The camera pod on our robot's wrist has two plastic halves, and this part seals the joint between them against dust and splashes (IP54).

The pod's outline there is a rectangle of 48 × 66 mm with 12 mm corners on the side toward the wrist and 22 mm corners away from it. All insets are from that outline. The rear half has a ledge from 1.3 to 2.4 mm inset, with a wall standing round its outside. The front half ends in a rim from 1.4 to 2.4 mm inset, which stops 1.6 mm above the ledge. Screws elsewhere press the two together, and the front half floats on this seal.

On the wrist side the ledge is interrupted for about 33 mm. A bracket and its own soft seal fill the opening there, level with the ledge. The pod is opened for service. We build 1,000 a year.

A closed frame that follows the pod's outline bridges the interrupted ledge without a joint, so it is compression moulded in silicone, which stays soft enough for a floating plastic shell.

The gap is 1.6 mm. A free height of 2.0 mm gives 0.4 mm of squeeze, a fifth: it takes up some unevenness where ledge, bracket and the other seal meet, and it pushes only lightly on the plastic.

The ledge is 1.1 mm wide. The frame is about 0.9 mm wide, with its outer face 1.4 mm in from the outline. That leaves 0.1 mm to the surrounding wall and keeps the frame under the rim. Outside it measures 45.2 × 63.2 mm, with corners of 10.6 and 20.6 mm.

Both sides lean by 0.05 mm over the height, so that it leaves the mould.

CAD program (CadQuery, mm):

```python
"""Pod head gasket, drawn where it lies in the pod: the ledge is at z = 46, the front half toward +z, and the outline's wrist side at x = 52."""

import cadquery as cq

POD_IN = 52
POD_OUT = 100
POD_HALF = 33
POD_CORNERS = (12, 22)
POD_WALL = 2.4
HEAD_GASKET = 2
POD_GASKET_WIDTH = 0.9
POD_GASKET_SET = 0.8
SHELF_TO = 46


def pod_section(z, wall=0):
    """The pod's outline: flat toward the wrist, well rounded away from it."""
    x0, x1, half = POD_IN + wall, POD_OUT - wall, POD_HALF - wall
    outline = (
        cq.Sketch()
        .push([((x0 + x1) / 2, 0)])
        .rect(x1 - x0, 2 * half)
        .reset()
        .vertices("<X")
        .fillet(POD_CORNERS[0] - wall)
        .reset()
        .vertices(">X")
        .fillet(POD_CORNERS[1] - wall)
        .reset()
    )
    return outline.moved(cq.Location((0, 0, z)))


def pod_slice(z0, wall0, z1, wall1):
    return (
        cq.Workplane("XY")
        .placeSketch(pod_section(z0, wall=wall0), pod_section(z1, wall=wall1))
        .loft(ruled=True)
    )


HEAD_REBATE = (SHELF_TO, POD_WALL / 2 + 0.1)


def pod_gasket_sides(rebate, free):
    """What a gasket's outer and inner faces enclose. It is drawn equally far into the ledge and into what presses it."""
    start, wall = rebate[0] - (1 - POD_GASKET_SET) * free / 2, rebate[1] + 0.1
    return (
        pod_slice(start, wall, start + free, wall + 0.05),
        pod_slice(start, wall + POD_GASKET_WIDTH + 0.05, start + free, wall + POD_GASKET_WIDTH),
    )


outside, inside = pod_gasket_sides(HEAD_REBATE, HEAD_GASKET)

result = outside.cut(inside)
```
